A brush motor lies along the back of a sheet metal wall, held by a bracket at each end. Both brackets should be the same part.

- Motor: 63 mm across, 244 mm long, 2.5 kg. Each end face has M5 threads on a 48 mm circle, four of them at 45 degrees to the vertical. The output face has a 32 mm pilot, 4 mm high, round the shaft.
- The wall is vertical and 38.6 mm from the motor's axis. It leans away from 42 mm below the axis upward.
- The wall has M6 threads 64 and 102 mm below the axis. At one end they lie 18 mm beyond the motor's face, at the other end 15 mm inside it. The output may be at either end.
- Peak motor torque is 11 N m.
- Spray reaches the place.
- 600 brackets a year.

Since the wall's threads sit well below the motor, the bracket is an upright plate with a folded tab at its foot. It is 3 mm 5052-H32 sheet, laser cut, folded once, tumbled and anodised.

The tab points the same way at both ends: away from the motor at one and under it at the other. The 18 and 15 mm offsets differ by just the sheet's 3 mm, so one part fits both. The tab is 66 mm high and ends 50 mm below the axis, clear of the motor.

A 32.3 mm hole centres the pilot, and four 5.5 mm holes surround it. The head extends 32 mm round the axis.

The plate carries torque in its own plane, where it is stiff. At the wall, 11 N m over bolts 38 mm apart is 289 N. That bends the tab over 12 mm; with half its height working, 289 × 12 / 49.5 = 70 MPa.

CAD program (CadQuery, mm):

```python
"""Motor bracket. Z is up. The origin lies off the part: the motor's axis runs along y at x = 446.4, z = 187.9, and the wall's face is at x = 485."""

from math import cos, radians, sin
import cadquery as cq

CLEAR = {3: 3.4, 4: 4.5, 5: 5.5, 6: 6.6, 8: 9}
TAB_L, TAB_HOLE = 30, 18
BRUSH_D = 170
BRUSH_X = 588
BRUSH_Z = BRUSH_D / 2
WALL_X = 485
BELT_CENTRES, CASE_ANGLE = 175, 36
SHAFT_X, SHAFT_Z = BRUSH_X - BELT_CENTRES * cos(radians(CASE_ANGLE)), BRUSH_Z + BELT_CENTRES * sin(radians(CASE_ANGLE))
BRUSH_PILOT = 32
BRUSH_MOTOR_BOLTS = 48  # bolt circle diameter
BRACKET_T, BRACKET_R, BRACKET_FOOT, BRACKET_BOLT_Z = 3, 32, (72, 138), (86, 124)

(low, high), root = BRACKET_FOOT, WALL_X - 2 * BRACKET_T

# Upright sheet that carries the motor
plate = (
    cq.Workplane("XZ")
    .polyline([
        (root, low),
        (root, SHAFT_Z + BRACKET_R),
        (SHAFT_X - BRACKET_R, SHAFT_Z + BRACKET_R),
        (SHAFT_X - BRACKET_R, SHAFT_Z - 14),
        (root - 12, low),
    ])
    .close()
    .extrude(-BRACKET_T)
    .edges("|Y and (>Z or <X)")
    .fillet(30)
)

# Bend and leg against the wall, the bend's inner radius equal to the thickness
inner, outer = BRACKET_T, 2 * BRACKET_T
s = sin(radians(45))
flange = (
    cq.Workplane("XY", origin=(0, 0, low))
    .moveTo(root, 0)
    .threePointArc((root + outer * s, outer - outer * s), (WALL_X, outer))
    .lineTo(WALL_X, TAB_L)
    .lineTo(WALL_X - BRACKET_T, TAB_L)
    .lineTo(WALL_X - BRACKET_T, outer)
    .threePointArc((root + inner * s, outer - inner * s), (root, BRACKET_T))
    .close()
    .extrude(high - low)
    .edges("|X and >Y")
    .fillet(3)
)

# Motor's pilot and bolts
motor_holes = (
    cq.Workplane("XZ", origin=(SHAFT_X, 0, SHAFT_Z))
    .circle((BRUSH_PILOT + 0.3) / 2)
    .polarArray(BRUSH_MOTOR_BOLTS / 2, 45, 360, 4)
    .circle(CLEAR[5] / 2)
    .extrude(-BRACKET_T)
)

# Wall bolts
wall_holes = (
    cq.Workplane("YZ", origin=(WALL_X, 0, 0))
    .pushPoints([(TAB_HOLE, z) for z in BRACKET_BOLT_Z])
    .circle(CLEAR[6] / 2)
    .extrude(-BRACKET_T)
)

result = plate.union(flange).cut(motor_holes).cut(wall_holes)
```
